Behind the skirt of our robot there is a service hatch that technicians open often. Please design the rail that carries its right edge, 150 a year.

Heights are from the floor, other sizes from the robot's vertical axis. The skirt's outer skin is elliptical in plan. Half width and rearward depth are 297/297 at height 165, 291/287 at 245, 279/270 at 325 and 258/245 at 425. Skirt and hatch are both 3 mm thick and must lie flush.

The opening's right edge is 135 to the right, and it runs from height 120 to 390 with 20 mm corners. Two M4 × 10 screws enter square to the skin: at height 160, 121 to the right, and at height 350, 112 to the right.

The rail is fixed to the inside of the skirt for good. The hatch weighs about 0.3 kg with its sensors; knocks from outside press it inward.

The hatch lies flush only if the rail follows the skirt's double curve, so I take the rail's face from the skin itself: 3 mm of wall plus 0.15 mm of glue underneath it. Bent sheet can't follow that curve. Powder-printed PA12 can, without a tool.

The rail is 47 mm wide, from 103 to 150. The outer 15 mm is bonded behind the skirt and the inner 32 mm backs the hatch, so a knock goes into the skirt and not into the screws. It is 250 mm high, 10 mm short of the opening at each end, and 4 mm thick.

Screws driven straight into nylon would wear out under frequent opening. Two 12 mm bosses, 10 mm long and square to the skin, hold brass M4 inserts in 5.6 mm holes. A 5 mm hole would be 0.6 mm too tight for the usual M4 insert that is melted in. At 5.6 mm, 3.2 mm of nylon is left round each hole.

The part in CadQuery (millimetres):

```python
"""Right hatch rail."""

import math
import cadquery as cq

WALL = 3
BOND = 0.15
BACKING = WALL + BOND  # depth of what lies behind a shell
STATION = 20  # between the sections of the body
BODY = [(20, 299, 299, 299, 2), (90, 299, 299, 299, 2), (165, 297, 297, 297, 2), (245, 291, 287, 287, 2), (325, 279, 270, 270, 2),
        (425, 258, 245, 245, 2), (525, 233, 214, 214, 2), (605, 212, 188, 188, 2), (660, 196, 171, 168, 2), (700, 184, 165, 154, 2),
        (740, 175, 171, 147, 2.1), (775, 172, 181, 150, 2.2), (815, 178, 190, 157, 2.6), (860, 189, 188, 161, 3.1), (935, 201, 174, 167, 3.6),
        (1035, 208, 156, 174, 4.1), (1140, 207, 137, 176, 4.5), (1240, 197, 120, 169, 5), (1360, 175, 99, 154, 5)]
HEM_TOP = 90
SKIRT_LOW = HEM_TOP + BOND
HATCH_Z = 255
HATCH_SCREWS, HATCH_BOSS, RAIL_X, RAIL_H, RAIL_T = [(160, 66), (350, 66)], 10, (103, 150), 250, 4  # heights and angles on the skirt
FAR = 700  # further than any piece reaches from its sketch


def sin(angle):
    return math.sin(math.radians(angle))


def cos(angle):
    return math.cos(math.radians(angle))


def between(rows, at):
    """The row at that place, on a fair curve through the given rows."""
    def slope(k, i):
        a, b, c = rows[max(k - 1, 0)], rows[k], rows[min(k + 1, len(rows) - 1)]
        if a is b or b is c:
            return (c[i] - a[i]) / (c[0] - a[0])
        before, after = b[0] - a[0], c[0] - b[0]
        return ((b[i] - a[i]) * after / before + (c[i] - b[i]) * before / after) / (before + after)

    k = max([0] + [k for k, row in enumerate(rows[:-1]) if row[0] <= at])
    step = rows[k + 1][0] - rows[k][0]
    t = (at - rows[k][0]) / step
    return [(1 + 2 * t) * (1 - t) ** 2 * rows[k][i] + t * t * (3 - 2 * t) * rows[k + 1][i]
            + step * t * (1 - t) * ((1 - t) * slope(k, i) - t * slope(k + 1, i)) for i in range(1, len(rows[0]))]


def steps(first, last, count):
    return [first + (last - first) * k / count for k in range(count + 1)]


def lofted(rings, depth, way, arcs):
    """A smooth solid through flat rings of points, each drawn as so many arcs; with depth, the surface that lies so far under it.
    way: the direction that the rings have where their arcs meet."""
    wires, n = [], len(rings[0])
    each = n // arcs
    for k, ring in enumerate(rings):
        before, after = rings[max(k - 1, 0)], rings[min(k + 1, len(rings) - 1)]
        square = (ring[n // 3] - ring[0]).cross(ring[2 * n // 3] - ring[0]).normalized()
        points = []
        for j, point in enumerate(ring):
            inward, rise = square.cross((ring[(j + 1) % n] - ring[j - 1]).normalized()), after[j] - before[j]
            points.append(point + inward * (depth * min(math.hypot(1, rise.dot(inward) / rise.dot(square)), 2.5)))
        ways = [(points[(j + 1) % n] - points[j - 1]) * 0.5 for j in range(n)]
        ways = [way * way.dot(w) for w in ways]
        wires.append(cq.Wire.assembleEdges([
            cq.Edge.makeSpline((points + points)[j:j + each + 1], tangents=[ways[j], ways[(j + each) % n]],
                               parameters=list(range(each + 1)), scale=False)
            for j in range(0, n, each)]))
    return cq.Solid.makeLoft(wires)


def body_point(z, angle):
    wide, front, back, full = between(BODY, z)
    across, along, reach = cos(angle), sin(angle), 1
    for _ in range(12 if along < 0 else 0):
        reach /= (abs(reach * across) ** full + (reach * along) ** 2) ** (1 / full)
    return cq.Vector(wide * reach * across, (front if along < 0 else back) * reach * along, z)


def on_body(z, angle):
    """A plane that touches the body there."""
    across, rise = body_point(z, angle + 1) - body_point(z, angle - 1), body_point(z + 1, angle) - body_point(z - 1, angle)
    return cq.Plane(origin=body_point(z, angle), xDir=across, normal=across.cross(rise))


def body(low, high, depth=0):
    """Skirt and torso as one solid, from a little under low to a little over high."""
    heights = range((int(low) // STATION - 1) * STATION, (int(high) // STATION + 2) * STATION + 1, STATION)
    return lofted([[body_point(z, a) for a in steps(0, 360, 32)[:-1]] for z in heights], depth, cq.Vector(0, 1, 0), 2)


HATCH_SEATS = [on_body(z, angle) for z, angle in HATCH_SCREWS]


def make_left_hatch_rail():
    """Bonded behind the edge of the opening; the hatch is screwed to its two bosses."""
    rail = (
        cq.Workplane("XZ")
        .center(sum(RAIL_X) / 2, HATCH_Z)
        .rect(RAIL_X[1] - RAIL_X[0], RAIL_H)
        .extrude(-FAR)
        .edges("|Y")
        .fillet(8)
        .intersect(cq.Workplane(obj=body(SKIRT_LOW, 730, BACKING)))
        .cut(cq.Workplane(obj=body(SKIRT_LOW, 730, BACKING + RAIL_T)))
    )
    for seat in HATCH_SEATS:
        top = cq.Workplane(seat).workplane(offset=-WALL - 0.1)
        rail = rail.union(top.circle(6).extrude(-HATCH_BOSS))
        rail = rail.cut(top.circle(5.6 / 2).extrude(-HATCH_BOSS))  # for an M4 insert, melted in
    return rail


left = make_left_hatch_rail()

result = left.mirror("YZ")
```
